- Small gear in a ball feeder. One sits on the motor's shaft and drives a large acetal gear; a second, on a stirrer's shaft, is driven by that gear.
- Large gear: 68 teeth, module 1.5, 20° pressure angle, 4.5 mm wide. Centre distance 67.5 mm for both.
- Both shafts: 6 mm with a flat 2.5 mm from the centre.
- Along the shafts, from the column's middle: faces at 25.3 and 30.05 mm limit the gear on the stirrer's shaft, and faces at 25.3 and 30.4 mm (the cover) the one on the motor's; the large gear runs from 25.5 to 30 mm; the motor's shaft ends at 29.5 mm.
- 53 rpm at most. 0.19 N m in use, 0.65 N m when the feed jams.
- 6,000 a year, running dry under a cover.

The centre distance settles the teeth: 2 x 67.5 / 1.5 - 68 = 22. The open question is what the bore can stand.

When the gear lies against the cover, it starts at 30.4 - 4.5 = 25.9 mm, and only 3.6 mm of the motor's shaft lies in it. In a jam, 0.65 N m on one half of the flat, at a lever of about 1.1 mm, is 590 N on 6.0 mm², or 98 MPa. Acetal would creep there, so I use steel. The teeth have an easy life: 0.65 N m at 16.5 mm radius is 39 N.

Sintering gives teeth and D bore in one stroke, with no cutting afterwards. The shape suits it: a plain disc 4.5 mm thick, without hub or step, pressed between flat punches round a rod with the flat.

The bore is 6.08 mm, for a sliding fit. The teeth are thinned by 0.125 mm at the pitch circle, so that the pair keeps some backlash if the moulded gear varies. Tumbling takes off the press burr.

The part in CadQuery (millimetres):

```python
"""Pinion. It lies along z, which counts from the column's middle; one pinion drives the large gear, and that drives the other."""

import math
import cadquery as cq

MODULE = 1.5
PINION_TEETH = 22
BACKLASH = 0.25
GEAR_IN = 25.5
GEAR_OUT = 30
SHAFT_D = 6
SHAFT_FLAT = 2.5


def polar(radius, degrees):
    return radius * math.cos(math.radians(degrees)), radius * math.sin(math.radians(degrees))


def d_hole(d, flat, start, end):
    """A bore along z with a flat toward +y."""
    half = math.sqrt((d / 2) ** 2 - flat**2)
    return (
        cq.Workplane("XY", origin=(0, 0, start))
        .moveTo(-half, flat)
        .threePointArc((0, -d / 2), (half, flat))
        .close()
        .extrude(end - start)
    )


def teeth(count, start, end):
    """Involute teeth of 20 degrees, the first one at +x."""
    pitch_r = MODULE * count / 2
    base_r, tip_r, root_r = pitch_r * math.cos(math.radians(20)), pitch_r + MODULE, pitch_r - 1.25 * MODULE

    def involute(r):
        a = math.acos(base_r / r)
        return math.degrees(math.tan(a) - a)

    def half(r):
        return 90 / count - math.degrees(BACKLASH / 4 / pitch_r) + involute(pitch_r) - involute(max(r, base_r))

    foot = base_r
    outline = cq.Workplane("XY", origin=(0, 0, start)).moveTo(*polar(root_r, -half(foot)))
    for k in range(count):
        at = k * 360 / count
        if k:
            outline = outline.lineTo(*polar(root_r, at - half(foot)))
        outline = (
            outline.lineTo(*polar(foot, at - half(foot)))
            .threePointArc(polar(pitch_r, at - half(pitch_r)), polar(tip_r, at - half(tip_r)))
            .lineTo(*polar(tip_r, at + half(tip_r)))
            .threePointArc(polar(pitch_r, at + half(pitch_r)), polar(foot, at + half(foot)))
            .lineTo(*polar(root_r, at + half(foot)))
        )
    return outline.close().extrude(end - start)


pinion = teeth(PINION_TEETH, GEAR_IN, GEAR_OUT).cut(
    d_hole(SHAFT_D + 0.08, SHAFT_FLAT + 0.04, GEAR_IN, GEAR_OUT)
)

result = pinion
```
